The left wall of a wafer-frame cassette carries one edge of thirteen frames. Dimensions in mm: in from its outer face, back from the front, up from the feet.

- Frames: 328 wide, 1.5 thick; slot centres 32.5 to 152.5 up, pitch 10 ± 0.1; side stop 6.2 in.
- Top frame: end 10.5 in, underside 173 up, centred 170 back. Its 2 × 2 × 100 bottom tongue lifts with 150 N. M5 screws 179 up, 142 and 198 back.
- Roof sheet, 4 thick: edge 4.1 in, underside 163 up; enters from behind. M3 clamping screw 6.5 in, 21 back.
- Rear cover flange: 4.45 in, 18 to 162 up, 314 to 336 back; M3 nuts 321 back, 24 and 156 up.
- Bars, 18 × 6: ends 3.5 in, 0.5 up, 114 and 256 back; M3 screws 7.5 in.
- Stacking: top 187 up; 5 mm pin 6.5 in, 185 back. The foot also takes a locating pin, 320 back.
- Deionised water; 600 yearly.

Slot pitch within 0.1 mm governs this wall, so I mill it from 6063-T6 with every groove cut from one datum, then anodise it against the water.

Ribs reach 14.5 mm in, making the grooves 8.3 mm deep. Slots are 7 mm high, leaving 3 mm ribs. Mouths flare to 9.4 mm over the first 5 mm, which guides a frame up or down. Nothing steers it sideways: the rib ends are bevelled, but the slot bottoms start square, so a frame must enter within 1 mm of centre.

The top band is 10.5 mm thick and meets the top frame's end. A rebate 2.3 mm deep takes the 2 mm tongue, so the wall hangs on metal, not on its screws. Below it, the roof sheet's groove leaves a 3.5 mm neck. The 150 N lift acts about 7.7 mm off its centre: 1,160 N·mm over a 100 mm length is about 6 MPa.

At the rear the wall thins to 4.3 mm, which sinks the flange behind the slot bottoms. The foot has pockets for the bars and two 5.5 mm notches, one for the pin of the cassette below and one for the locating pin.

The part in CadQuery (millimetres):

```python
"""Left plate."""

from math import radians, tan
import cadquery as cq

FRAME_W = 328
FRAME_PLAY = 2
WIDTH, DEPTH, HEIGHT = 342.4, 340, 187
PLATE_T, BAND_T, WEB_T = 14.5, 10.5, (WIDTH - FRAME_W - FRAME_PLAY) / 2  # over the ribs, at top and foot, behind the slots
FOOT_H, FOOT_INSET, RIBS_Z = 13, 2.5, 16
SLOTS, PITCH, FIRST_SLOT, SLOT_W = 13, 10, 32.5, 7
RIB_R, LEAD_ANGLE, FLARE, FLARE_L = 1, 30, 1.2, 5
LEDGE_Z, GROOVE_W, GROOVE_INSET = 163, 10, 3.5  # the top cover's groove
SEAT_Y, SEAT_Z, SEAT_R, SEAT_INSET = 312, RIBS_Z, 5.5, 4.3  # sinks the rear cover's flange behind the slot bottoms
EDGE_INSET = 6.5  # line of the holes in the top edge
STACK_Y, STACK_D, STACK_L, STACK_PROUD = 185, 5, 12, 5.5
STACK_HOLE = STACK_L - STACK_PROUD + 0.5
FOOT_NOTCH_Y, FOOT_NOTCH_W, FOOT_NOTCH_H = (STACK_Y, 320), 5.5, 12
POCKET_INSET, POCKET_R, POCKET_PLAY = 3.5, 2.1, 2  # pockets in the foot
SCREWS = {3: (5.5, 3, 2.5, 3.4, 6, 3.2), 5: (8.5, 5, 4, 5.5, 9.5, 5.5)}
SUNK = {d: sizes[-1] for d, sizes in SCREWS.items()}
LOW_SUNK = 2.1
BAR_Y = (STACK_Y - 71, STACK_Y + 71)
BAR_W = 18
BAR_T = 6
BAR_Z = 0.5
BAR_SCREW_INSET, BAR_THREAD, BAR_DRILL = 7.5, 9, 11  # screwed from below
TRAY_Y = DEPTH / 2
TRAY_Z = LEDGE_Z + GROOVE_W
TRAY_W = 100
TRAY_T = 12
TONGUE, REBATE_L, REBATE_DEPTH = 2, TRAY_W + 6, 2.3  # each plate hangs level on a tongue of the frame
TRAY_SCREW_PITCH, TRAY_SCREW_Z = 56, TRAY_Z + TRAY_T / 2
KEEPER_Y = {-1: 21, 1: 98}  # left and right
KEEPER_SUNK = 6
REAR_Z = 90
REAR_SCREW_Y = 321
REAR_SCREW_PITCH = 132


def screw_seat(points, d, depth, sunk=None, tapped=False):
    """Counterbored hole for a socket screw, at the current points."""
    clear, bore = SCREWS[d][3:5]
    return points.cboreHole(d if tapped else clear, bore, sunk or SUNK[d], depth)


keeper_y = KEEPER_Y[-1]

levels = [FIRST_SLOT + i * PITCH for i in range(SLOTS)]
plate = (
    cq.Workplane("XZ")
    .polyline([
        (FOOT_INSET, 0), (BAND_T, 0), (BAND_T, RIBS_Z), (PLATE_T, RIBS_Z), (PLATE_T, LEDGE_Z),
        (GROOVE_INSET, LEDGE_Z), (GROOVE_INSET, LEDGE_Z + GROOVE_W), (BAND_T, LEDGE_Z + GROOVE_W),
        (BAND_T, HEIGHT), (0, HEIGHT), (0, FOOT_H), (FOOT_INSET, FOOT_H),
    ])
    .close()
    .extrude(-DEPTH)
)
slots = (
    cq.Workplane("XZ")
    .pushPoints([(WEB_T + PLATE_T / 2, z) for z in levels])
    .rect(PLATE_T, SLOT_W)
    .extrude(-DEPTH)
)
plate = (
    plate.cut(slots)
    .edges("|Y")
    .edges(cq.selectors.BoxSelector((PLATE_T - 1, 0, RIBS_Z + 1), (PLATE_T + 1, DEPTH, LEDGE_Z - 1)))
    .fillet(RIB_R)
)

# bevel on the ribs' front ends
lead_in = (
    cq.Workplane("XY")
    .polyline([(BAND_T, 0), (PLATE_T, 0), (PLATE_T, (PLATE_T - BAND_T) / tan(radians(LEAD_ANGLE)))])
    .close()
    .extrude(HEIGHT)
)
plate = plate.cut(lead_in)

# the slots' mouths flare up and down
flares = cq.Workplane("YZ", origin=(WEB_T, 0, 0))
for z in levels:
    flares = flares.polyline([
        (0, z - SLOT_W / 2 - FLARE), (FLARE_L, z - SLOT_W / 2),
        (FLARE_L, z + SLOT_W / 2), (0, z + SLOT_W / 2 + FLARE),
    ]).close()
plate = plate.cut(flares.extrude(PLATE_T))

# the ribs end before the rear cover
plate = plate.cut(
    cq.Workplane("XY", origin=(BAND_T, SEAT_Y, 0)).box(PLATE_T, DEPTH, HEIGHT, centered=False)
)
seat = (
    cq.Workplane("XY", origin=(SEAT_INSET, SEAT_Y, SEAT_Z))
    .box(PLATE_T, DEPTH - SEAT_Y, LEDGE_Z - SEAT_Z, centered=False)
    .edges("|X and <Y and <Z")
    .fillet(SEAT_R)
)
plate = plate.cut(seat)

# pockets for the bars, notches for stacking and locating pins
pockets = (
    cq.Workplane("YZ", origin=(POCKET_INSET, 0, 0))
    .pushPoints([(y, 0) for y in BAR_Y])
    .rect(BAR_W + POCKET_PLAY, 2 * (BAR_Z + BAR_T))
    .extrude(PLATE_T)
    .edges("|X")
    .fillet(POCKET_R)
)
notches = (
    cq.Workplane("YZ", origin=(POCKET_INSET, 0, 0))
    .pushPoints([(y, 0) for y in FOOT_NOTCH_Y])
    .slot2D(2 * FOOT_NOTCH_H, FOOT_NOTCH_W, 90)
    .extrude(PLATE_T)
)
plate = plate.cut(pockets).cut(notches)

# rebate for the top frame's tongue
rebate = (
    cq.Workplane("YZ", origin=(BAND_T - REBATE_DEPTH, TRAY_Y, TRAY_Z + TONGUE - GROOVE_W / 2))
    .rect(REBATE_L, GROOVE_W)
    .extrude(REBATE_DEPTH)
    .edges("|X")
    .fillet(POCKET_R)
)
plate = plate.cut(rebate)

plate = screw_seat(
    plate.copyWorkplane(cq.Workplane("ZY", origin=(0, TRAY_Y, TRAY_SCREW_Z)))
    .pushPoints([(0, -TRAY_SCREW_PITCH / 2), (0, TRAY_SCREW_PITCH / 2)]),
    5, PLATE_T,
)
plate = screw_seat(
    plate.copyWorkplane(cq.Workplane("ZY", origin=(0, REAR_SCREW_Y, REAR_Z)))
    .pushPoints([(-REAR_SCREW_PITCH / 2, 0), (REAR_SCREW_PITCH / 2, 0)]),
    3, PLATE_T, LOW_SUNK,
)
top = cq.Workplane("XY", origin=(0, 0, HEIGHT))
plate = screw_seat(
    plate.copyWorkplane(top).pushPoints([(EDGE_INSET, keeper_y)]),
    3, HEIGHT - LEDGE_Z - GROOVE_W, KEEPER_SUNK, tapped=True,
)
plate = plate.copyWorkplane(top).pushPoints([(EDGE_INSET, STACK_Y)]).hole(STACK_D, STACK_HOLE)
plate = (
    plate.copyWorkplane(cq.Workplane("YX", origin=(0, 0, BAR_Z + BAR_T)))
    .pushPoints([(y, BAR_SCREW_INSET) for y in BAR_Y])
    .cboreHole(2.5, 3, BAR_THREAD, BAR_DRILL)  # M3
)

result = plate
```
